This plate closes the front of a robot joint, clamps the outer ring of its main bearing and holds the output seal. z = 0 is its front face, and z runs into the joint.

- Bearing: 126 mm outside, front face at z = 8.5, with a shim before it: 0.5 mm as drawn, and picked to the measured ring and seat from 0.44 to 0.68 mm in steps of 0.02. Only the ring outside 121 mm diameter may be touched.
- Joint housing behind: 154 mm across, face at z = 7, bore 126 mm. Flange sealant between it and the plate keeps the mist out.
- Threads behind, on a 144 mm circle: twelve M4 in the casting, the first at 15°, and two M3 in the joint housing at 90° and 270°, which keep the joint together outside its casting.
- Seal: 116 x 124 x 4 mm, flush with the front.
- The next link passes 1 mm in front.
- Tilting moment at the bearing: 330 N m.
- Wet paint mist in front; 400 plates a year.

The twelve M4 screws share the tilting moment: 4 × 330 / (12 × 0.144) = 764 N on the most loaded one. That is little for an M4, so 6061 is strong enough. The plate is turned, drilled and anodised black.

It is 7 mm thick. Counterbores 4 mm deep sink the M4 heads flush, since the next link passes 1 mm away, and leave 3 mm of metal under them. The two M3 heads are sunk the same way.

A lip on the back, 125.96 mm across, enters the housing's bore and presses on the shim. It reaches z = 8.03, so with a 0.5 mm shim and all sizes as drawn it squeezes shim and bearing by 0.03 mm before the plate meets the housing. Ring and seat can vary by more than that, so the shim is picked to their measured sizes. The ring is thus held without play.

The seal sits in a 124 mm bore, 4 mm deep, against a shoulder 1.5 mm wide.

CAD program (CadQuery, mm):

```python
"""Outer clamp plate 32."""

import cadquery as cq

FIT = 0.04  # comes off each pilot and glued seat inside a joint
NIP = 0.03  # a clamp plate squeezes its bearing ring and shim so much before it seats
SHIM = 0.5
LEAD = 0.5  # lead-in chamfer
EDGE = 0.3  # broken edge
CLEARANCE = {3: 3.4, 4: 4.5, 5: 5.5, 6: 6.6, 8: 9}
COUNTERBORE = {3: 6, 4: 7.5, 5: 9.5}
PILOT = 1.5  # height of the pilots between stacked pieces
ROLLER_SECTION = 8  # slim crossed roller bearings
SEAL_W, SEAL_SECTION = 4, 4
KEEPER_SCREWS = (3, 8, 2)  # hold the module together outside its casting

neck = 154
plate_t = 7
case_pcd = 144
case_screws = (4, 16, 12)
roller_bore = 110

roller_od = roller_bore + 2 * ROLLER_SECTION
land = roller_bore + 6  # under the output seal; also the shoulder and the clamp of the inner ring
outer_shoulder = roller_od - 5
z_roller = plate_t + PILOT

seal_r = land / 2 + SEAL_SECTION
neck_r = neck / 2
pilot_r = (roller_od - FIT) / 2
shoulder_r = outer_shoulder / 2
rim = z_roller - SHIM + NIP

plate = (
    cq.Workplane("XZ")
    .polyline([
        (seal_r, EDGE),
        (seal_r + EDGE, 0),
        (neck_r - LEAD, 0),
        (neck_r, LEAD),
        (neck_r, plate_t - EDGE),
        (neck_r - EDGE, plate_t),
        (pilot_r, plate_t),
        (pilot_r, rim - EDGE),
        (pilot_r - EDGE, rim),
        (shoulder_r, rim),
        (shoulder_r, SEAL_W),
        (seal_r, SEAL_W),
    ])
    .close()
    .revolve(360, (0, 0), (0, 1))
)

# Case screws, then keeper screws, both with their heads sunk in the front
m, _, n = case_screws
plate = (
    plate.faces("<Z").workplane(origin=(0, 0, 0))
    .polarArray(case_pcd / 2, 180 / n, 360, n)
    .cboreHole(CLEARANCE[m], COUNTERBORE[m], m)
)

keeper, _, n = KEEPER_SCREWS
plate = (
    plate.faces("<Z").workplane(origin=(0, 0, 0))
    .polarArray(case_pcd / 2, 90, 360, n)
    .cboreHole(CLEARANCE[keeper], COUNTERBORE[keeper], keeper)
)

result = plate
```
